Cover plate that lies on a hand plane's blade, stiffens its edge and curls the shaving. 20,000 a year.

- Blade: 50.8 mm wide, flat on top. Datum: the plate's front lip, on the blade's top face.
- The lip must touch the blade across its whole width; no shaving may get under it.
- Fixing screw: 5/16-18 (7.94 × 1.411 mm) at 82 mm, from below through the blade.
- Clamp nose: presses with 260 N, 4.9 mm above the blade, at 13 to 17 mm. As the blade feeds, this moves to 19.5 to 23.5 mm.
- Clamp's rear end: 240 N, 1.9 mm above the blade, between 106 and 122 mm.
- Clamp screw: 10.6 mm head, passing through at 59.5 mm, and at 66 mm when fed.
- Feed lever: tip 4.6 mm along the plate and 4.6 mm wide, at 100.4 mm; pushes with 250 N. Plate and blade swing 1.9° each way about the nose.

One strip of C45, 1.9 mm thick, makes the whole piece: pierced, formed and parted off in one die, then tapped, with the lip ground.

The front rises at 45° from the blade to turn the shaving, into a hump 4.9 mm high. The hump's top is flat from about 8 to 24 mm, so the clamp's nose stays on it through all 6.5 mm of feed. The lip is undercut by 5°, so only its front edge bears. The die sets the lip 0.3 mm below the flat underside behind the hump, so that the screw, as it pulls that flat down onto the blade, springs the lip against it. With both in one plane, only the clamp's nose would press the lip. The model shows the plate before the screw is tightened, with its lip on the blade and the flat 0.3 mm above it.

An opening of 20 × 12 mm passes the clamp screw's head over the feed travel. The feed lever works in a window 4.8 mm long, for 0.2 mm of play, and 13 mm wide, for the swing.

The weak spot is the thread: 1.9 mm holds only 1.3 turns. That suits a screwdriver, not a spanner.

The model, in OpenSCAD:

```openscad
// Chipbreaker.

$fn = 96;
ARC_STEPS = 24;  // segments in each rounded corner of an outline
eps = 0.01;

NO_5_16 = [7.94, 1.411];  // 5/16-18: chipbreaker screw
BED_ANGLE = 45;
WIDTH = 61;
IRON_W = 50.8;
EDGE_U = 1.5;
BREAKER_T = 1.9;
SETBACK = 0.5;
HUMP = 3;
LIP_RELIEF = 5;
LIP_DROP = 0.3;  // from the flat behind the hump down to the lip, until the screw pulls the flat onto the blade
LIP_U = EDGE_U + SETBACK;
BREAKER = [[0, IRON_W / 2], [86, IRON_W / 2, 40], [122, 14, 3], [125.5, 0, 42]];
HUMP_LINE = [
    [0, 0],
    [HUMP + BREAKER_T, HUMP + BREAKER_T, 8],
    [25, HUMP + BREAKER_T, 8],
    [40, LIP_DROP + BREAKER_T, 6],
    [126, LIP_DROP + BREAKER_T],
];
HUMP_FALL = atan2(HUMP - LIP_DROP, 40 - 25);
UNDERSIDE = [
    [BREAKER_T * sin(45), -BREAKER_T * cos(45)],
    [HUMP + BREAKER_T + BREAKER_T * tan(45 / 2), HUMP, 8 - BREAKER_T],
    [25 - BREAKER_T * tan(HUMP_FALL / 2), HUMP, 8 - BREAKER_T],
    [40 - BREAKER_T * tan(HUMP_FALL / 2), LIP_DROP, 6 + BREAKER_T],
    [126, LIP_DROP],
];
BREAKER_SCREW_U = 84;
OPENING = [20, 12, 4];
FEED = 6.5;  // travel that brings the edge from 2.5 above the sole to 2.1 below it
NUT_X = 67.6;
COLLAR_T = 1.8;
GROOVE_W = 7.75;
YOKE_U = 100.5;
YOKE_W = -8.5;
FORK_ARM = 22.5;
TIP_ARM = 11.4;
TIP_D = 4.6;
TIP_PLAY = 0.2;
YOKE_X = YOKE_U * cos(BED_ANGLE) - YOKE_W * sin(BED_ANGLE);
GROOVE_X = NUT_X + COLLAR_T + GROOVE_W / 2;
YOKE_LEAN = asin((YOKE_X - GROOVE_X) / FORK_ARM);
TIP_U = YOKE_U + TIP_ARM * sin(YOKE_LEAN);
TIP_WINDOW = [TIP_D + TIP_PLAY, 13, 1];
CAP_SCREW_U = 61.5;

function unit(v) = v / norm(v);
function reversed(list) = [for (i = [len(list) - 1 : -1 : 0]) list[i]];

// The points of one corner: itself if sharp, an arc if it has a radius.
function corner_points(before, corner, after) =
    len(corner) == 2 ? [corner] :
    let (
        at = [corner.x, corner.y],
        r = corner[2],
        back = unit([before.x, before.y] - at),
        ahead = unit([after.x, after.y] - at),
        angle = acos(back * ahead),
        centre = at + unit(back + ahead) * r / sin(angle / 2),
        start = at + back * r / tan(angle / 2) - centre,
        from = atan2(start.y, start.x),
        turn = sign(cross(-back, ahead)) * (180 - angle)
    )
    [for (k = [0 : ARC_STEPS])
        let (a = from + turn * k / ARC_STEPS)
        centre + r * [cos(a), sin(a)]];

// A closed outline through corners [x, y] or [x, y, radius]; the first is sharp.
module figure(corners) {
    n = len(corners);
    polygon([
        for (i = [0 : n - 1])
            each corner_points(corners[(i + n - 1) % n], corners[i], corners[(i + 1) % n])
    ]);
}

function both_sides(half) = concat(half, [
    for (c = reversed(half))
        if (c.y != 0)
            len(c) == 2 ? [c.x, -c.y] : [c.x, -c.y, c[2]]
]);

module window(size) {
    offset(r = size[2])
        square([size[0] - 2 * size[2], size[1] - 2 * size[2]], center = true);
}

module chipbreaker_plan() {
    translate([0, 0, -eps])
        linear_extrude(10)
            difference() {
                figure(both_sides(BREAKER));
                translate([CAP_SCREW_U + FEED / 2 - LIP_U, 0]) window(OPENING);
                translate([TIP_U - LIP_U, 0]) window(TIP_WINDOW);
            }
}

module strip() {
    rotate([90, 0, 0])
        linear_extrude(WIDTH, center = true)
            difference() {
                figure(concat(HUMP_LINE, reversed(UNDERSIDE)));
                undercut();
            }
}

// the lip is undercut, so that its front edge bears
module undercut() {
    polygon([[0, 0], [0, -BREAKER_T], [6, -BREAKER_T], [6, 6 * tan(LIP_RELIEF)]]);
}

module screw_hole() {
    translate([BREAKER_SCREW_U - LIP_U, 0, -1])
        cylinder(d = NO_5_16[0], h = 12);
}

difference() {
    intersection() {
        chipbreaker_plan();
        strip();
    }
    screw_hole();
}
```
